Two upright rails carry the deck of a small toy car and hold its two axles. Design the rail; 40,000 are needed a year.

Datum: middle of the rail's top edge, which lies against the deck's underside.

- Deck: 3 mm thick, with slots 8 x 3 mm centred 31 mm either side of the datum.
- Cross members: each enters the rail with a tab 3 mm thick and 7.1 mm high, centred 41.2 mm either side and 6.5 mm down.
- Axles: 2 mm steel, 36.5 mm either side and 9.5 mm down, turning at 226 rpm without lubrication.
- Floor: 24 mm below the datum; keep at least 5 mm clear.
- Load: up to 19 N down at each cross member, carried out through the axles.
- A child joins the parts by hand, without glue. Dry rooms.

Everything lies in one plane, so the rail is a flat piece of 3 mm plywood, laser-cut to suit the deck's slots.

Two tabs 8.1 mm long press into the 8 mm slots. Two 0.3 mm slits in each run 2 mm into the rail, so the tab springs instead of splitting, and its tip is chamfered. The cross members get slots 7 mm high, which grip their 7.1 mm tabs.

The axles run in plain 2.2 mm holes: at 24 mm/s surface speed, wood will do. That leaves 2.1 mm between hole and slot.

The rail is 92 mm long and 15 mm high, which leaves 9 mm to the floor. Between its 18 mm legs it is 6.8 mm deep. The load acts only 4.7 mm from the axle, so bending there is 19 x 4.7 = 89 N mm, or about 4 MPa.

CAD program (build123d, mm):

```python
"""Side rail."""

from build123d import *

PLY = 3
GRIP = 0.1  # a tab is this much longer than its slot, set on a trial joint for each batch of sheets
LEAD_IN = 0.4  # chamfer on a tab's tip
SLIT = 0.3
SLIT_PITCH = 3.4
SLIT_ROOT = 2  # a tab's slits run on this far into the plate, so that it springs
DECK_TAB = 8
WALL_TAB = 7
RUN_HOLE = 2.2
DECK_L = 92
DECK_Z = 27  # top face
RAIL_H = 15
RAIL_LEG = 18
RAIL_TAB_X = 31
BEAM_H = 6.8  # rails and cross members, between their legs
LEG_R = 3
ARCH_R = 1.5
CROSS_X = 41.2  # one at each end
CROSS_TAB_DROP = 6.5
AXLE_X = 36.5
TYRE_D = 29
AXLE_Z = TYRE_D / 2
BELOW = (Align.CENTER, Align.MAX)
ABOVE = (Align.CENTER, Align.MIN)


def corners(sketch, *points):
    """The corners of a sketch that lie nearest to the given points."""
    return [sketch.vertices().sort_by_distance((x, y, 0))[0] for x, y in points]


def tab(length):
    """A tab that rises from y = 0 through one thickness of plywood."""
    with BuildSketch() as outline:
        Rectangle(length + GRIP, PLY, align=ABOVE)
        chamfer(outline.vertices().group_by(Axis.Y)[-1], LEAD_IN)
    return outline.sketch


def tab_slits(count):
    """The slits that let a tab give as it is pressed in."""
    with BuildSketch() as slits:
        with Locations((0, -SLIT_ROOT)), GridLocations(SLIT_PITCH, 0, count, 1):
            Rectangle(SLIT, PLY + SLIT_ROOT, align=ABOVE)
    return slits.sketch


def arch(length, leg, foot_r):
    """A beam that hangs from y = 0, with a leg at each end."""
    gap = length / 2 - leg
    with BuildSketch() as outline:
        Rectangle(length, RAIL_H, align=BELOW)
        with Locations((0, -BEAM_H)):
            Rectangle(2 * gap, RAIL_H, align=BELOW, mode=Mode.SUBTRACT)
        fillet(corners(outline, (-gap, -BEAM_H), (gap, -BEAM_H)), ARCH_R)
        fillet(corners(outline, (-gap, -RAIL_H), (gap, -RAIL_H)), foot_r)
    return outline.sketch


with BuildPart() as rail:
    with BuildSketch() as outline:
        add(arch(DECK_L, RAIL_LEG, LEG_R))
        fillet(corners(outline, (-DECK_L / 2, -RAIL_H), (DECK_L / 2, -RAIL_H)), LEG_R)
        with GridLocations(2 * RAIL_TAB_X, 0, 2, 1):
            add(tab(DECK_TAB))
            add(tab_slits(2), mode=Mode.SUBTRACT)
        with Locations((0, -CROSS_TAB_DROP)), GridLocations(2 * CROSS_X, 0, 2, 1):
            Rectangle(PLY, WALL_TAB, mode=Mode.SUBTRACT)
        with Locations((0, AXLE_Z - DECK_Z + PLY)), GridLocations(2 * AXLE_X, 0, 2, 1):
            Circle(RUN_HOLE / 2, mode=Mode.SUBTRACT)
    extrude(amount=PLY)

result = rail.part
```
